Please design the piece that holds a brush frame's pivot on the robot's side plate. The frame's 25 mm tube turns in a flanged acetal bush, 30.06 mm outside, which must be held tight. The bush runs through your part and on into an open fork, 30.4 mm wide, in the plate behind; the fork doesn't carry it.

With the pivot axis as datum, the plate has two 9 mm holes for M8 bolts, 35 mm to each side at the same height. The plate's ear is 104 mm wide and ends 30 mm above the axis. The part comes off with the frame, when the bolts are out.

When a frame drops onto its stop, the tube pushes up or down; please allow for 1,700 N. The place is wet and gritty. We need 800 a year.

I take the 1,700 N as a load in the middle of a beam between two bolts 70 mm apart: 1,700 x 70 / 4 = 29.8 N m. A plate 44 mm high and 10 mm thick, with a 30 mm bore, has a section modulus of about 2,200 mm³ there, so it sees 14 MPa. That is far below what 6061-T6 bears, and the pressure in the bore is only 1,700 / (30 x 10) = 5.7 MPa.

The outline, 92 x 44 mm with 10 mm corners, stays inside the ear. It is laser-cut from plate. The bore and the two 9 mm bolt holes are then machined in one set-up, which keeps the pivot centred between the bolts.

The bore is 30 mm, 0.06 mm under the bush, which holds it by its own press fit. A 0.5 mm chamfer on the outer face leads the acetal in without shaving it.

CAD program (build123d, mm):

```python
"""Pivot block."""

import math
from build123d import *

CLEAR = {3: 3.4, 4: 4.5, 5: 5.5, 6: 6.6, 8: 9}
LEAD = 0.5  # lead-in chamfer
ARM_T = 10
BLOCK_L, BLOCK_W, BLOCK_R, BLOCK_BOLT_X = 92, 44, 10, 35
BUSH_D = 30
Z = Vector(0, 0, 1)


def drilled(at, along, d, depth, **more):
    return {"at": list(at), "along": list(along), "d": d, "depth": depth, **more}


def cut_holes(holes):
    """Cuts drilled, tapped, reamed and countersunk holes into the part being built."""
    for hole in holes:
        r, deep, wide = hole["d"] / 2, hole["depth"], hole.get("tap", hole.get("ream", hole["d"])) / 2
        full, mouth = hole.get("tap_depth", deep), hole.get("countersink", 0) / 2
        wall = [(mouth, 0), (wide, mouth - wide)] if mouth else [(wide, 0)]
        wall += [(wide, full), (r, full), (r, deep)] if full < deep else [(wide, deep)]
        outline = Wire.make_polygon([(x, 0, z) for x, z in [(0, 0), *wall, (0, deep + r / math.tan(math.radians(59)))]])
        add(Plane(hole["at"], z_dir=hole["along"]) * Solid.revolve(Face(outline), 360, Axis.Z), mode=Mode.SUBTRACT)


def through(points, d, t):
    return [drilled((x, y, t), -Z, d, t + 1) for x, y in points]


BLOCK_HOLES = through([(-BLOCK_BOLT_X, 0), (BLOCK_BOLT_X, 0)], CLEAR[8], ARM_T)

with BuildPart() as block:
    with BuildSketch():
        RectangleRounded(BLOCK_L, BLOCK_W, BLOCK_R)
    extrude(amount=ARM_T)
    with Locations((0, 0, ARM_T)):
        CounterSinkHole(BUSH_D / 2, BUSH_D / 2 + LEAD, counter_sink_angle=90)
    cut_holes(BLOCK_HOLES)

result = block.part
```
